Please design the seal between a motor's rear shield and its encoder cover. It keeps dust and oil mist off an optical encoder, at up to 90 °C.

Both faces are flat and share one outline about the shaft's axis: a 100.3 mm circle; four flat lobes 42.8 mm wide, 109.3 mm across each pair; and four diagonal lobes reaching 54.6 mm radius within an 82.8 mm square. The top is cut flat 53.5 mm above the axis, where another seal passes over the joint. There the cover's rim has an opening 17 mm wide for the leads; nothing presses on the gasket across it, and the other seal runs round it and keeps the dust out.

A round platform of 91 mm rises from the shield through the middle. The cover lands on it, which leaves 0.8 mm between the sealing faces. Four M4 screws pass at 50 mm radius on the diagonals. The cover's rim is about 3 mm wide at its narrow places. One a motor, 6,000 a year.

Flat faces and a fixed gap call for plain sheet: NBR, which stands oil, cut on a steel-rule die.

The gap is 0.8 mm, so 1.1 mm sheet is squeezed by 0.3 mm, or 27%. The cover's metal stop sets that, not the screws' torque. Common 1 mm sheet would be squeezed by only 0.2 mm, and it varies by as much. General tolerances of ±0.1 mm on the platform's height and on the depth of the cover's stop could also open the gap to 1 mm, so the gasket might lie loose. The sheet is therefore ordered at 1.0 to 1.2 mm, and the gap has to keep within ±0.05 mm, which leaves a squeeze of at least 0.15 mm. For that the rear shield's designer is asked for a platform 2.5 ±0.025 mm high. The cover's designer is asked for a stop 1.7 ±0.025 mm deep, and for stock on the cast rim, so that it can be machined flat in one setting with the stop.

At the most, 1.2 mm sheet is squeezed to 0.75 mm. The rubber is soft, 40 Shore A, so that the four screws still bring the cover down on its stop.

The outside follows the castings' shared outline, including the flat top, so no edge stands out under the seal that crosses there. The inside is one circle of 91.6 mm, 0.3 mm clear of the platform all round. The platform therefore centres the gasket during assembly, and the band is 4.3 mm wide at the waist, more than the 3 mm rim that presses on it. The screws pass through 4.5 mm holes, which leave about 2 mm of rubber toward the platform.

CAD program (build123d, mm):

```python
"""Cover gasket."""

import math
from build123d import *

FRAME = 110
CORNER_R = 55  # reach of the diagonal lobes, before draft
DRAFT = 1
REAR_LENGTH = 20
LOBE_W, LOBE_SQUARE = 43.5, 83.5
WAIST_R, LOBE_EDGE = 50.5, 1.8
PLATFORM_D = 91
COVER_GASKET_T, COVER_GASKET_SET = 1.1, 0.8  # free (sheet of 1.0 to 1.2, 40 Shore A) and squeezed (gap within 0.05)
COVER_AT = REAR_LENGTH + COVER_GASKET_SET
COVER_SCREW_R = 50
M4_CLEAR = 4.5
PAD_Y = 53.5  # the flat top, where another seal passes over the joint


def polar(radius, angle):
    return radius * math.cos(math.radians(angle)), radius * math.sin(math.radians(angle))


def slope(angle):
    return math.tan(math.radians(angle))


COVER_SCREWS = [polar(COVER_SCREW_R, 45 + 90 * k) for k in range(4)]


def lobed_outline(at, plane):
    """Four flat lobes and four screw lobes on a round waist, as drafted at that distance behind the rear shield's front face."""
    lean = at * slope(DRAFT)
    with BuildSketch(plane) as outline:
        Circle(CORNER_R - lean)
        Rectangle(LOBE_SQUARE - 2 * lean, LOBE_SQUARE - 2 * lean, mode=Mode.INTERSECT)
        Circle(WAIST_R - lean)
        Rectangle(FRAME - 2 * lean, LOBE_W - 2 * lean)
        Rectangle(LOBE_W - 2 * lean, FRAME - 2 * lean)
        fillet(outline.vertices(), LOBE_EDGE)
    return outline.sketch


def pad_plane(at=0.0):
    """The plane of the flat top, PAD_Y above the shaft's axis; y is up."""
    return Plane((0, PAD_Y, -at), x_dir=(1, 0, 0), z_dir=(0, 1, 0))


with BuildPart() as gasket:
    extrude(lobed_outline(COVER_AT, Plane.XY), amount=COVER_GASKET_T)
    split(bisect_by=pad_plane(), keep=Keep.BOTTOM)
    with BuildSketch():
        Circle(PLATFORM_D / 2 + 0.3)
        with Locations(*COVER_SCREWS):
            Circle(M4_CLEAR / 2)
    extrude(amount=COVER_GASKET_T, mode=Mode.SUBTRACT)

result = gasket.part
```
